A small rotating mop cleans along walls beside a floor robot. Its carriage moves up and down on a screw and one guide, and holds the mop's gear motor. Heights are above the floor with the mop lowered; plan positions are from the lift screw.

- M4 lift screw at (0, 0), reaching down to 16.5 mm. It drives a brass insert, 5 x 5, whose top is at 28.
- Guide: a 4 mm steel pin at (-11.5, -2), fixed in the carriage, its lower end at 12.5. It slides in a sleeve on the body that starts at 28.4.
- Mop axis at (-25.5, 12.5). Motor face at 22, shaft down; gearbox 12 x 10 and 9 high; M1.6 threads 9 apart.
- Mop disc on the motor's shaft: 36 mm across, its top at 10.8 by the rim and 11.6 by the hub. The hub tapers from 10 mm to 6.4 and ends at 18.4.
- The body's underside is at 28.4 too. It has a hole of 10.4 mm round the screw and one of 14.6 x 16.6 round the gearbox.
- Travel: 10 up, 2 down. Mop torque 0.06 N m at most.
- Water splashes up from the mop and must not reach the gearbox.
- 300,000 pieces a year.

Screw, guide and motor form a triangle, so a 2.4 mm plate with webs between all three ties them directly. The mop's torque tries to turn the carriage about the screw. The guide, 11.7 mm away, holds it with 60 / 11.7 = 5 N, which is why one guide is enough.

Glass-filled nylon is stiff enough for the overhung motor, and it takes the pressed insert and the pressed pin. The insert sits at the top of a 9 mm boss, and below it a 4.7 mm bore lets the screw run through freely. The guide's boss points down instead, to 11.9 mm, and grips the pin over 4.7 mm without taking height under the sleeve.

Round the gearbox stands a sleeve with a wall of about 1.2 mm. It reaches 32 mm, 1 above the gears, so splashes meet plastic first. The motor rests on a 1.8 mm floor.

The model, in OpenSCAD:

```openscad
/* Edge mop carriage, with the mop lowered. The origin is the robot's centre, on the floor; the lift screw stands at (-121.5, 62). */

$fn = 96;

DRAFT = 0.6;
THIN = 1.8;
GRIP = 0.04;  // interference of a press fit; the insert is also knurled, the guide pin is plain
SIDES = [1, -1];  // of the motor's shaft, for its two screws
GUIDE_D = 4;
GUIDE_L = 41;
N20 = [12, 10];
N20_GEARS = 9;
N20_HOLES = 4.5;
NUT_TOP = 38;
EDGE_AT = [-147, 74.5];
EDGE_LIFT = 10;
EDGE_PRESS = 2;
EDGE_SCREW = [-121.5, 62];
EDGE_GUIDE = [-133, 60];
EDGE_GUIDE_TOP = 51.5;
EDGE_PLATE_Z = 18.2;
EDGE_MOTOR_Z = 22;
EDGE_WAY = atan2(EDGE_AT[1], EDGE_AT[0]);

eps = 0.01;
z = EDGE_PLATE_Z;
plate_bottom = z - 2.4;
nut = NUT_TOP - EDGE_LIFT;
cup_top = EDGE_MOTOR_Z + N20_GEARS + 1;
guide_end = EDGE_GUIDE_TOP + EDGE_PRESS - GUIDE_L - 0.6;

// A disc of diameter d at z0, drawn out to z1 and narrowing by the draft.
module disc(d, z0, z1, draft = DRAFT) {
    end = d - 2 * abs(z1 - z0) * tan(draft);
    translate([0, 0, min(z0, z1)])
        cylinder(h = abs(z1 - z0), d1 = z1 > z0 ? d : end, d2 = z1 > z0 ? end : d);
}

// A rounded rectangle, drawn out in the same way.
module tile(size, r, z0, z1, draft = DRAFT) {
    hull()
        for (x = [-1, 1], y = [-1, 1])
            translate([x * (size[0] / 2 - r), y * (size[1] / 2 - r), 0])
                disc(2 * r, z0, z1, draft);
}

// Two circles and the tangents between them.
module link(a, da, b, db) {
    hull() {
        translate(a) disc(da, plate_bottom, z, 0);
        translate(b) disc(db, plate_bottom, z, 0);
    }
}

module at_motor() {
    translate(EDGE_AT) rotate(EDGE_WAY) children();
}

// The sleeve that keeps splashes out of the motor's gears.
module edge_cup(z0, z1, draft, grow = 0) {
    at_motor()
        tile([N20[1] + 3 + 2 * grow, N20[0] + 3 + 2 * grow], 1.6 + grow, z0, z1, draft);
}

// A hole that takes a pressed pin or bush from its chamfered mouth at z0 down to z1.
module seat(d, z0, z1) {
    fit = d - GRIP;
    disc(fit, z0 + eps, z1, 0);
    translate([0, 0, z0 - 0.5])
        cylinder(h = 0.5 + eps, r1 = fit / 2 - 0.2, r2 = fit / 2 + 0.3 + eps);
}

difference() {
    union() {
        // plate
        link(EDGE_SCREW, 10, EDGE_AT, 12);
        link(EDGE_GUIDE, 9, EDGE_AT, 12);
        link(EDGE_GUIDE, 9, EDGE_SCREW, 10);
        edge_cup(plate_bottom, z, 0, 0.1);

        // motor sleeve, nut boss and guide boss
        edge_cup(z - eps, cup_top, 0.5);
        translate(EDGE_SCREW) disc(9, z - eps, nut);
        translate(EDGE_GUIDE) disc(8, plate_bottom + eps, guide_end);
    }

    // room for the motor's gears, and the recess below its floor
    edge_cup(EDGE_MOTOR_Z, cup_top + eps, -0.5, -1.3);
    at_motor()
        tile([N20[1] - 0.6, N20[0] + 0.6], 1.5, plate_bottom - eps, EDGE_MOTOR_Z - THIN);

    // lift screw and its nut
    translate(EDGE_SCREW) {
        seat(5, nut, nut - 5);
        disc(4.7, plate_bottom - eps, nut - 5 + eps);
    }

    // guide pin
    translate(EDGE_GUIDE) seat(GUIDE_D, z, guide_end - eps);

    // motor shaft and screws
    at_motor() {
        disc(4.2, EDGE_MOTOR_Z - THIN - eps, EDGE_MOTOR_Z + eps, 0);
        for (side = SIDES)
            translate([0, side * N20_HOLES, 0])
                disc(1.8, EDGE_MOTOR_Z - THIN - eps, EDGE_MOTOR_Z + eps, 0);
    }
}
```
